A servo moves an aircraft's elevon through a pushrod, and this lever turns the rod's pull into rotation.

The rod ends in a swivelling connector with a 2 mm threaded stud and a nut. The rod's axis runs 2.6 mm beside the lever's face. The stud must lie parallel to the elevon's hinge pin, 16 mm straight below it, and turn in the lever without noticeable play over 35° each way.

In the elevon is a solid block, 4 mm wide along the span, which runs from the pin to 23 mm behind it. You may cut into it from below, but stay 3 mm clear of the pin's axis. The elevon's lower surface is 5.1 mm from the mid-plane just behind the pin and 3.8 mm from it at 22 mm back.

A stalled servo pulls or pushes with up to 14 N. The lever is never removed. Yearly need: 200.

A flat plate suits a pull that stays in one plane. I print it lying down in PETG, so the 14 N runs along the layers and not across them. It is 2 mm thick, which leaves about 1 mm of the elevon's block on each side.

Where the plate meets the elevon it is 17.5 mm long. The pull acts about 11 mm below that line: 14 x 11 x 6 / (2 x 17.5²) is about 1.5 MPa. The rod also runs 3.6 mm beside the plate's middle and so bends it sideways. Across the eye, where the hole leaves 5 mm, that is 14 x 3.6 x 6 / (5 x 2²), or about 15 MPa. PETG bears about 45 MPa, so strength isn't the issue. Holding on is. Two tenons, each 7 mm long, go in past the elevon's middle by 2 mm, and glue grips both their faces. They start 4.5 mm behind the pin.

The plate narrows to a round eye of 3.5 mm radius. Its hole is drilled to 2.05 mm after printing, because a printed hole would not hold a fit of 0.05 mm on the stud.

The model, in build123d:

```python
"""Horn. The part's origin lies on the hinge pin's axis, which is x; y points down and z forward."""

import math
from bisect import bisect
from functools import cache
from build123d import *

ROOT, MIDDLE_JOINT, TIP_JOINT, TIP = 72, 237, 383, 503
LEADING = [(ROOT, 262), (84, 256), (106, 251), (165, 249), (MIDDLE_JOINT, 244), (320, 231), (TIP_JOINT, 208), (444, 163), (480, 119), (497, 70), (TIP, 34)]  # station, z
TRAILING = [(ROOT, 33), (110, 33), (170, 29), (208, 24), (258, 26), (325, 21), (TIP_JOINT, 9)]
TIP_TRAILING = [(TIP_JOINT, 9), (412, 16), (446, 18), (490, 14), (499, 15), (TIP, 23)]
THICKNESS = [(ROOT, 20, -1), (110, 19, -1), (MIDDLE_JOINT, 18, 1), (TIP_JOINT, 14.5, 4), (460, 10, 3), (495, 5.5, 1), (TIP, 1.8, 0)]  # station, thickness, droop of the nose
CAMBER, REFLEX, STRAIGHT_FROM = 0.011, 0.009, 0.56  # shares of the chord
EDGE = 0.8  # thickness of every trailing edge
HINGE_Z, HINGE_SWEEP = 107, 1
ELEVON_R = 5.4
ARM_X = 75
ARM_R = 16
Z_BEND = 2.7
HORN_THICK, HORN_TENONS, HORN_DEPTH = 2, ((-4.5, -11.5), (-15, -22)), 2  # the tenons reach past the elevon's middle
CONNECTOR_HOLE = 2.5
HORN_HOLE = 2.05
HORN_X = ARM_X + Z_BEND - CONNECTOR_HOLE - 0.1 - HORN_THICK / 2


def read(rows, x):
    """The row at x, on curves that pass through the given rows and never overshoot them."""
    k = min(max(bisect([r[0] for r in rows], x) - 1, 0), len(rows) - 2)
    step = lambda i: rows[i + 1][0] - rows[i][0]

    def slope(i, c):
        a = min(max(i - 1, 0), len(rows) - 3)
        p, q = ((rows[j + 1][c] - rows[j][c]) / step(j) for j in (a, a + 1))
        if i == a + 1:
            u, v = 2 * step(i) + step(a), step(i) + 2 * step(a)
            return (u + v) * p * q / (u * q + v * p) if p * q > 0 else 0
        near, far, share = (p, q, step(a)) if i == 0 else (q, p, step(a + 1))
        end = near + (near - far) * share / (step(a) + step(a + 1))
        return end if end * near > 0 else 0

    h, t = step(k), (x - rows[k][0]) / step(k)
    out = [(1 + 2 * t) * (1 - t) ** 2 * rows[k][c] + t * (1 - t) ** 2 * h * slope(k, c) + t * t * (3 - 2 * t) * rows[k + 1][c] + t * t * (t - 1) * h * slope(k + 1, c) for c in range(1, len(rows[0]))]
    return out if len(out) > 1 else out[0]


@cache
def wing_row(u):
    """Nose z, tail z, thickness, droop and share of the camber at a station."""
    return read(LEADING, u), read(TRAILING if u <= TIP_JOINT else TIP_TRAILING, u), *read(THICKNESS, u), 1


def airfoil(row, z):
    """Mean line and half thickness of a section at height z."""
    nose, tail, thick, droop, cambered = row
    chord = nose - tail
    f = min(max((nose - z) / chord, 0), 1)
    fore, aft = max(1 - f / STRAIGHT_FROM, 0), max(f - STRAIGHT_FROM, 0) / (1 - STRAIGHT_FROM)
    mean = droop * fore**2 - cambered * chord * (CAMBER * 6.75 * (1 - fore) * fore**2 + REFLEX * aft**2)
    return mean, 1.5 * thick * math.sqrt(f) * (1 - f) * (1 - 0.45 * f) + EDGE / 2 * f


def elevon_chord(x):
    return HINGE_Z - x * math.tan(math.radians(HINGE_SWEEP)) - wing_row(min(ROOT + x - 1, TIP_JOINT))[1]


def elevon_point(x, z, side):
    """On the elevon's upper (-1) or lower (1) surface; z is negative behind the pin."""
    t, row = -z / elevon_chord(x), wing_row(min(ROOT + x, TIP_JOINT))
    return Vector(x, airfoil(row, row[1])[0] * t * t + side * (ELEVON_R * (1 - t) + EDGE / 2 * t), z)


tenons = [corner for fore, aft in HORN_TENONS for corner in ((elevon_point(HORN_X, fore, 1).Y + 0.2, fore), (-HORN_DEPTH, fore), (-HORN_DEPTH, aft), (elevon_point(HORN_X, aft, 1).Y + 0.2, aft))]
with BuildPart() as horn:
    with BuildSketch(Plane.YZ):
        Polygon(*tenons, (ARM_R + 2.5, -2.3), (ARM_R - 2.3, 2.5), align=None)
        with Locations((ARM_R, 0)):
            Circle(3.5)
            Circle(HORN_HOLE / 2, mode=Mode.SUBTRACT)
    extrude(amount=HORN_THICK / 2, both=True)

result = horn.part
```
